When a tape drive takes hold of a reel, a magnet in its chuck pulls on a flat face 29 mm across under the reel's hub. The part that gives this face must hold about 150 g of reel to the chuck in any attitude. It lies in a 29.4 mm pocket of the plastic hub, on three 2 mm studs at 9 mm radius, 120 degrees apart, which are headed over after fitting. A moulding stub in the centre is pressed flat to 5 mm across. Drive teeth begin at 15 mm radius, and nothing may stand out of the face toward the magnet. Indoor air, 10 to 45 °C; 2,000,000 a year.

The magnet rules out the common austenitic stainless grades, and plain steel would need plating against rust. Type 430 stainless is magnetic and needs no coating.

I blank it from 0.76 mm strip as a 29 mm disc, which leaves 0.5 mm to the drive teeth. Three 2.1 mm holes take the studs. Each is countersunk to 3 mm on the magnet's side, 0.45 mm deep, so the stud's head fills the cone and ends flush; 0.31 mm of straight hole remains behind it. A 6 mm bore in the middle gives the flattened stub room.

Piercing, countersinking and blanking follow each other in one strip, and tumbling takes off the burrs. The holes stay 4 mm from the rim, so punching doesn't distort the edge.

CAD program (CadQuery, mm):

```python
"""Reel plate. Its face to the drive's magnet lies at z = 0."""

from math import cos, radians, sin
import cadquery as cq

PLATE_D = 29
PLATE_T = 0.76
PLATE_BORE = 6
STUD_D = 2
STUD_R = 9
STUD_SINK = 3
BETWEEN_LEGS = (60, 180, 300)


def on_circle(r, angles):
    return [(r * cos(radians(a)), r * sin(radians(a))) for a in angles]


def stud_places():
    return on_circle(STUD_R, BETWEEN_LEGS)


plate = (
    cq.Workplane("XY")
    .circle(PLATE_D / 2)
    .circle(PLATE_BORE / 2)
    .extrude(PLATE_T)
    .faces("<Z")
    .workplane(origin=(0, 0, 0))
    .pushPoints(stud_places())
    .cskHole(STUD_D + 0.1, STUD_SINK, 90)
)

result = plate
```
